On one side of our machine the track wheels must be free to follow their rail sideways, by up to 2 mm either way from the middle. You are designing the ring that sits on the axle at each side of such a wheel and ends that movement.

The wheel is 32 mm wide and runs between fork legs 44 mm apart. Its axle is 11.97 mm in diameter. A ball bearing lies flush with each face of the wheel; its inner ring is 17.1 mm outside, and its outer ring must not be touched. The inner rings slide on the axle together with the wheel. The ring sees only light side thrust, in lint and dust. Two wheels with two rings each make 800 a year.

The fork leaves 44 - 32 = 12 mm beside the wheel. Of this 4 mm must stay free, 2 mm each way, so each ring is 4 mm long.

Its outside is 16.5 mm. That is a little under the inner ring's 17.1 mm, so it still bears on most of the ring face. The bore is 12.2 mm, which lets the ring slide on the 11.97 mm axle even with some dust.

The loose bore also lets the ring hang (12.2 - 11.97) / 2 = 0.115 mm off centre. With an outside of 17 mm, its edge would then reach 8.5 + 0.115 - 8.55 = 0.065 mm past the inner ring, where it can rub on the seal. With 16.5 mm the edge stays 8.55 - 8.25 - 0.115 = 0.185 mm inside the inner ring's.

It is turned and parted off from free-cutting steel 11SMnPb30. The load is small, and the material gives short chips and clean faces straight from the lathe. The finish is blackened.

CAD program (CadQuery, mm):

```python
"""Float spacer."""

import cadquery as cq

FORK_GAP = 44
AXLE_D = 12
SPACER_D = 16.5  # stays off the bearing's seal, even hanging on the axle
WHEEL_WIDTH = 32
WHEEL_FLOAT = 2

length = (FORK_GAP - WHEEL_WIDTH) / 2 - WHEEL_FLOAT

ring = (
    cq.Workplane("XY")
    .circle(SPACER_D / 2)
    .circle(AXLE_D / 2 + 0.1)
    .extrude(length)
)

result = ring
```
